Pivot pins of 30 mm diameter on a welding positioner must not creep out sideways. Each pin end needs a retainer.

- The pin has an M10 thread in its end, 22 mm deep.
- On the base the pin ends flush with a steel plate, whose hole may open to 32 mm at the mouth. In one plate a 6 mm wide keyway reaches 17.8 mm from the pin's centre, and its key must stay in.
- On the head the retainer bears on a shim ring, 30.1 mm bore and 42 mm outside.
- The same piece has to serve both places.
- The pivots lie level, so weight puts no steady load along them; only side knocks on the work do.
- Hands and cables pass close by, so no screw head may stand proud.
- Workshop air with grinding dust.
- 160 a year.

A disc of 36 mm covers the 32 mm mouth by 2 mm all round, reaches just far enough to keep the key in, and stays within the 42 mm shim ring. It is 8 mm thick. The countersink for the M10 screw takes 5.7 mm of that, which buries the head and leaves 2.3 mm of straight hole below it.

It is a plain round piece, so I turn it from free-cutting bar and countersink it. The outer edge has a 1 mm chamfer for the hands. Zinc plating keeps off rust.

The model, in OpenSCAD:

```openscad
// End washer.

$fn = 96;

WASHER_D = 36;
WASHER_T = 8;
SCREW = 10;
CLEAR = 11;
eps = 0.01;

// A countersunk hole from the top of a plate that lies on z = 0, right through.
module countersunk(size, wide, thick) {
    sink = 1.12 * size - wide / 2;
    translate([0, 0, -eps])
        cylinder(d = wide, h = thick + 2 * eps);
    translate([0, 0, thick - sink])
        cylinder(r1 = wide / 2, r2 = 1.12 * size + eps, h = sink + eps);
}

// Diameter and height
WASHER_PROFILE = [
    [0, 0],
    [WASHER_D, 0],
    [WASHER_D, WASHER_T - 1],
    [WASHER_D - 2, WASHER_T],
    [0, WASHER_T]
];

difference() {
    rotate_extrude()
        polygon([for (p = WASHER_PROFILE) [p[0] / 2, p[1]]]);
    countersunk(SCREW, CLEAR, WASHER_T);
}
```
